Tail cover of an indoor teaching robot, with a tray on top for a 160 × 50 mm parts box, up to 500 g. Datum: floor under the robot's middle, +y to the tail, mm.

The deck is at z 100. The lower shell meets it at z 50, with a lip 2 high set 1.35 behind the skin. The front shell ends at y 122, its edge leaning 3°, with a tongue 80 wide reaching 4 under this cover at z 97.4. Wheels start at x ±98.5; the tail is at y 230.5. M3 posts end at (±20, 220.5, 82).

Along the z 50 joint it clears 13.5 spindles at y 137.5, a 28 × 14 sensor frame at x 0, a 28 × 20 switch frame at x −47.5, and lamps 39 wide and 24 high at (±95.5, 205), turned 25°. Lamp boards screw up at (±64.1, 202.5) and (±73.4, 182.6), z 77.5. M3 threads are needed in the deck at (±85, 129.5 and 149.5) and (0, 132). 1,500 a year.

Skin, tray, bosses and half-openings in one piece point to injection moulding, and 1,500 a year carries the mould. ABS takes the knocks of a classroom. The wall is 2.5 mm.

Everything at the z 50 joint is an open notch, so spindles, frames and lamps need no side cores there and the cover simply lowers over spindles and frames. The spindle notches are 22 mm across, 4.25 mm clear all round. A rebate inside the rim takes the lower shell's lip with 0.2 mm of play.

The tray's rim rises 18 mm from the deck, 1.9 mm thick at the top and about 2.8 mm at the foot, because both faces have draft. Its floor is about 178 × 64 mm. The two fixing screws sit in wells in the tray floor, so their heads stay below the parts box.

The deck threads are 4 mm holes for metal inserts, in bosses; the four outer bosses are tied to the side wall by webs.

The model, in CadQuery:

```python
"""Rear shell."""

import math
import cadquery as cq

AXLE_Z, REAR_Y, TRACK = 50, 137.5, 243
MOTOR_FACE = 82
FRAME_Z = 19
FRAME_T = 3
FRAME_TOP = FRAME_Z + FRAME_T
POST_L = 60
POST_TOP = FRAME_TOP + POST_L
M3_CLEAR = 3.4
WELL_D = 6.5
WALL, DRAFT = 2.5, 1
SHUT_OFF = 3  # the lean of the seam with the front shell, along which a mould's halves shut on each other
DECK_Z = 100
SHOULDER_Z = 95
SKIRT = 10
SEAM_Y = 122
SEAM_GAP = 0.4
REBATE = 1.15
LIP_H = 2
LINES = [
    ((0, 230.5), (0, 228.5), (0, 228)),
    ((30, 230.5), (29, 228), (29, 227.5)),
    ((58, 230), (56, 227), (55.5, 226.5)),
    ((80, 226.5), (77, 224.5), (76.5, 224)),
    ((92.5, 219), (88, 218), (87.5, 217.5)),
    ((96.5, 206), (93, 205.5), (92.5, 205.5)),
    ((96.5, 185), (93.5, 185), (92.5, 185)),
    ((96.5, 160), (93.5, 160), (92.5, 160)),
    ((96.5, 125), (93.5, 125), (92.5, 125)),
    ((96.5, 98), (93, 98), (91.5, 98)),
    ((96.5, 88), (93, 88), (91.5, 88)),
    ((100, 80), (92.5, 80), (91, 80)),
    ((109, 61), (92.5, 61), (91, 61)),
    ((112, 53), (92.5, 53), (91, 53)),
    ((111.5, 40), (92.5, 40), (91, 40)),
    ((109, -10), (91.5, -10), (89.5, -10)),
    ((106, -60), (90.5, -60), (88.5, -60)),
    ((105.5, -72), (90.5, -72), (88, -72)),
    ((102.5, -79), (90, -79), (88, -79)),
    ((98.5, -86), (90, -86), (87.5, -86)),
    ((96.5, -93), (90, -93), (87.5, -93)),
    ((96.5, -106), (89.5, -106), (87, -106)),
    ((96.5, -135), (87.5, -135), (84.5, -135)),
    ((96.5, -165), (84.5, -162), (79.5, -161)),
    ((97, -185), (80, -177), (74.5, -175)),
    ((95, -198), (73, -188.5), (68, -184.5)),
    ((84, -209.5), (63, -199), (59, -193.5)),
    ((68, -224), (50, -209.5), (47, -202.5)),
    ((55, -230.5), (38, -214), (35, -207.5)),
    ((32, -230.5), (21, -215.5), (20, -209.5)),
    ((0, -230.5), (0, -215.5), (0, -209.5)),
]
PANELS = [2, 9, 16, 21, 28]  # the rows at which one panel of the skin runs into the next
TRAY_Y, TRAY_TOP, TRAY_RIM, TRAY_FILLET, TRAY_FOOT_FILLET = 157.5, 118, 1.9, 1, 0.6
REAR_SCREWS = [(-20, 220.5), (20, 220.5)]
REAR_HOLES = [(s * 85, y) for y in (129.5, 149.5) for s in (-1, 1)]
INSERT_D, INSERT_L, INSERT_Z = 4, 4, 92.5
SHAFT_HOLE_D = 22
TAIL_LAMP_AT = (95.5, 205)
TAIL_LAMP_ANGLE = 25
TAIL_LAMP_W = 39
TAIL_LAMP_H = 24
BEZEL_W = 28
RANGER_H = 14
SWITCH_BEZEL_H = 20
RANGER_AT, SWITCH_BEZEL_AT = (0, 231), (-47.5, 230)
CRADLE_Y = 99
CRADLE_SCREW = (0, 33)
LAMP_BOARD_TOP = 77.5
LAMP_HOLES = [(-5.5, -11), (-5.5, 11)]


def polar(r, angle):
    return r * math.cos(math.radians(angle)), r * math.sin(math.radians(angle))


def rods(d, z0, z1, places, draft=0):
    """Round bosses or holes, d across at z0, that narrow toward z1 by the draft."""
    high = abs(z1 - z0)
    start, way = cq.Vector(0, 0, z0), cq.Vector(0, 0, z1 - z0)
    if draft:
        rod = cq.Solid.makeCone(d / 2, d / 2 - high * math.tan(math.radians(draft)), high, start, way)
    else:
        rod = cq.Solid.makeCylinder(d / 2, high, start, way)
    return cq.Workplane("XY").pushPoints(places).eachpoint(lambda loc: rod.moved(loc), True, True)


def pads(width, length, z0, z1, places, draft):
    """Pads of width and length at z0, that narrow toward z1 by the draft."""
    return (
        cq.Workplane("XY", origin=(0, 0, z0))
        .pushPoints(places)
        .rect(width, length)
        .extrude(z1 - z0, taper=draft)
    )


def both_sides(column):
    half = [cq.Vector(*row[column]) for row in LINES]
    return half + [cq.Vector(-p.x, p.y) for p in half[-2:0:-1]]


BELT, SHOULDER, DECK = (both_sides(column) for column in range(3))


def neighbours(points):
    return zip(points[-1:] + points[:-1], points, points[1:] + points[:1])


def inward(points):
    return [cq.Vector((c - a).y, -(c - a).x).normalized() for a, _, c in neighbours(points)]


def inset(points, by):
    return [p + n * by for p, n in zip(points, inward(points))]


def ring(points, z):
    """The closed B-spline of these control points at height z, with an edge for each panel of the body."""
    knots = [((a + b * 4 + c) * (1 / 6) + cq.Vector(0, 0, z), (c - a) * 0.5) for a, b, c in neighbours(points)] * 2
    starts = PANELS + [len(points) - k for k in PANELS[::-1]] + [len(points) + PANELS[0]]
    runs = [knots[a:b + 1] for a, b in zip(starts, starts[1:])]
    return cq.Wire.assembleEdges([
        cq.Edge.makeSpline(
            [p for p, _ in run],
            tangents=[run[0][1], run[-1][1]],
            parameters=[float(k) for k in range(len(run))],
            scale=False,
        )
        for run in runs
    ])


def behind(contour, u, rise, depth):
    """The points that lie depth behind a sloping surface, whose contour(u) climbs by rise from u = 0 to 1."""
    here, further = contour(u), contour(u + 0.01)
    return [p + n * (depth * math.hypot(1, (q - p).dot(n) / (0.01 * rise))) for p, q, n in zip(here, further, inward(here))]


def side_lofts(depth):
    """The skirt beside the belt line and the S-shaped flank above it, and the last ring."""
    def contour(u):
        share = 0.36 * u * (1 - u) ** 2 + 2.4 * u * u * (1 - u) + u ** 3
        return [a + (b - a) * share for a, b in zip(inset(BELT, 0.5), SHOULDER)]

    start = AXLE_Z + SKIRT
    rise, past = SHOULDER_Z - start - 0.4 * depth, 3 * bool(depth)
    rings = [ring(behind(contour, k / 5, rise, depth), start + rise * k / 5) for k in range(6)]
    belt = ring(inset(BELT, depth - 0.05 * past), AXLE_Z - past)
    return [cq.Solid.makeLoft([belt, rings[0]], True), cq.Solid.makeLoft(rings)], rings[-1]


def belt_band(by, z0, z1):
    return cq.Solid.extrudeLinear(cq.Face.makeFromWires(ring(inset(BELT, by), z0)), cq.Vector(0, 0, z1 - z0))


def on_belt(x, y):
    """The plane at the place on the rear of the belt line that is nearest to x, y; its z points out of the body and its y up."""
    line = max(ring(BELT, AXLE_Z).Edges(), key=lambda edge: edge.Center().y)
    at = 0.5
    for _ in range(10):
        at += (cq.Vector(x, y, AXLE_Z) - line.positionAt(at)).dot(line.tangentAt(at)) / line.Length()
    along = line.tangentAt(at)
    return cq.Plane(origin=line.positionAt(at), xDir=along * -1, normal=cq.Vector(-along.y, along.x, 0))


def upper_body(depth=0):
    """The solid form of the top shells, or the room that lies depth behind their skin."""
    lofts, shoulder = side_lofts(depth)
    band = DECK_Z - SHOULDER_Z
    edge = behind(lambda u: [s + (d - s) * u for s, d in zip(SHOULDER, DECK)], 1 - depth / band, band, depth)
    top = cq.Solid.makeLoft([shoulder, ring(edge, DECK_Z - depth)], True)
    return cq.Workplane(obj=lofts[0].fuse(lofts[1], top).clean())


def upper_room():
    """The room under the rear shell, rounded by half a wall where the deck meets the flanks."""
    rear = cq.Workplane("XY").box(2 * TRACK, TRACK, 2 * TRACK, centered=(True, False, True)).translate((0, SEAM_Y - 10, 0))
    return upper_body(WALL).intersect(rear).edges(">Z and %BSPLINE").fillet(WALL / 2)


def bezel_opening(place, height, reach=8):
    return (
        cq.Workplane(place)
        .workplane(offset=-6)
        .placeSketch(cq.Sketch().rect(BEZEL_W + 0.4, height + 0.4).vertices().fillet(height / 2 - 2.5 + 0.2))
        .extrude(6 + reach)
    )


def shaft_openings(reach=8):
    return (
        cq.Workplane("YZ", origin=(MOTOR_FACE + 4, 0, 0))
        .moveTo(REAR_Y, AXLE_Z)
        .circle(SHAFT_HOLE_D / 2)
        .extrude(10 + reach)
        .mirror("YZ", union=True)
    )


def tail_windows(reach=10):
    """The notches of the tail lamps."""
    plane = cq.Plane(
        origin=(*TAIL_LAMP_AT, AXLE_Z),
        xDir=(*polar(1, TAIL_LAMP_ANGLE + 90), 0),
        normal=(*polar(1, TAIL_LAMP_ANGLE), 0),
    )
    w, h = TAIL_LAMP_W / 2, TAIL_LAMP_H
    plan = cq.Sketch().polygon([(-w, -4), (w, -4), (w - 2, h), (2 - w, h), (-w, -4)]).vertices(">Y").fillet(5)
    return (
        cq.Workplane(plane)
        .workplane(offset=-20)
        .placeSketch(plan)
        .extrude(20 + reach)
        .mirror("YZ", union=True)
    )


def behind_seam():
    """The space behind the plane in which the rear shell ends; it leans as a shut-off."""
    seam = cq.Plane(origin=(0, SEAM_Y + SEAM_GAP / 2, DECK_Z), xDir=(1, 0, 0), normal=(0, *polar(1, SHUT_OFF)))
    return cq.Workplane(seam).rect(2 * TRACK, 2 * TRACK).extrude(TRACK)


TAIL_BOARD = cq.Location(cq.Vector(*TAIL_LAMP_AT, 0), cq.Vector(0, 0, 1), TAIL_LAMP_ANGLE) * cq.Location(cq.Vector(-24, 0, 0))
LAMP_SCREWS = [
    (s * x, y)
    for x, y, _ in ((TAIL_BOARD * cq.Location(cq.Vector(*p, 0))).toTuple()[0] for p in LAMP_HOLES)
    for s in (1, -1)
]
DECK_INSERTS = REAR_HOLES + [(CRADLE_SCREW[0], CRADLE_Y + CRADLE_SCREW[1])]


def screw_wells():
    return rods(WELL_D, DECK_Z + 1, POST_TOP + WALL, REAR_SCREWS, 0.5)


def top_shell():
    """Skin, rebate, bosses and the openings at the belt."""
    room = (
        upper_room()
        .union(cq.Workplane(obj=belt_band(REBATE, AXLE_Z - 1, AXLE_Z + LIP_H + 0.2)))
        .cut(rods(10.2, DECK_Z, POST_TOP, REAR_SCREWS, 0.5))
        .cut(rods(2 * INSERT_D, DECK_Z, INSERT_Z, DECK_INSERTS, DRAFT))
        .cut(rods(6.4, DECK_Z, LAMP_BOARD_TOP, LAMP_SCREWS, 0.5))
        # webs tie the bosses to the wall beside them
        .cut(pads(7, 10, DECK_Z, POST_TOP, [(x, y + 5) for x, y in REAR_SCREWS], 0.5))
        .cut(pads(10, 5, DECK_Z, INSERT_Z, [(x + math.copysign(5, x), y) for x, y in REAR_HOLES], DRAFT))
    )
    return (
        upper_body()
        .cut(room)
        .intersect(behind_seam())
        .cut(bezel_opening(on_belt(*RANGER_AT), RANGER_H))
        .cut(bezel_opening(on_belt(*SWITCH_BEZEL_AT), SWITCH_BEZEL_H))
        .cut(shaft_openings())
        .cut(screw_wells())
        .cut(rods(M3_CLEAR, POST_TOP - 1, DECK_Z, REAR_SCREWS))
        .cut(rods(INSERT_D, INSERT_Z, INSERT_Z + INSERT_L, DECK_INSERTS))
        .cut(rods(3.2, INSERT_Z, DECK_Z, DECK_INSERTS))
        .cut(rods(2.3, LAMP_BOARD_TOP, DECK_Z - WALL, LAMP_SCREWS, 0.5))
    )


def tray_plan(by, z, corner):
    """The tray's outline, by inside the edge of the deck."""
    rear = cq.Solid.makeBox(TRACK, 100, 2, cq.Vector(-TRACK / 2, TRAY_Y + by - 1 + corner, z - 1))
    sides = ring(inset(DECK, by), z).intersect(rear)
    ends = sorted(sides.Vertices(), key=lambda v: v.X)
    left, right = ends[0].Center(), ends[-1].Center()
    # the front edge, with a round corner at each end
    bend = corner * (1 - math.sqrt(0.5))
    front_left, front_right = left + cq.Vector(corner, -corner), right + cq.Vector(-corner, -corner)
    return cq.Wire.assembleEdges([
        *sides.Edges(),
        cq.Edge.makeThreePointArc(right, right + cq.Vector(-bend, bend - corner), front_right),
        cq.Edge.makeLine(front_right, front_left),
        cq.Edge.makeThreePointArc(front_left, left + cq.Vector(bend, bend - corner), left),
    ])


def make_rear_shell():
    lean = (TRAY_TOP - DECK_Z) * math.tan(math.radians(DRAFT))
    inside = [tray_plan(1 + TRAY_RIM + 2 * lean, DECK_Z, 2), tray_plan(1 + TRAY_RIM, TRAY_TOP, 2 + 2 * lean)]
    hollow = cq.Workplane(obj=cq.Solid.makeLoft(inside, True)).edges("<Z").fillet(TRAY_FILLET)
    outside = [tray_plan(1 - lean, DECK_Z, 4), tray_plan(1, TRAY_TOP, 4 - lean)]
    tray = cq.Workplane(obj=cq.Solid.makeLoft(outside, True)).cut(hollow).cut(screw_wells())
    shell = top_shell().union(tray)
    decks = [f for f in shell.faces("|Z").vals() if abs(f.Center().z - DECK_Z) < 0.1]
    deck = min(decks, key=lambda f: f.Center().y)
    foot = max(deck.innerWires(), key=lambda w: w.Length())
    return shell.newObject(foot.Edges()).fillet(TRAY_FOOT_FILLET).cut(tail_windows())


result = make_rear_shell()
```
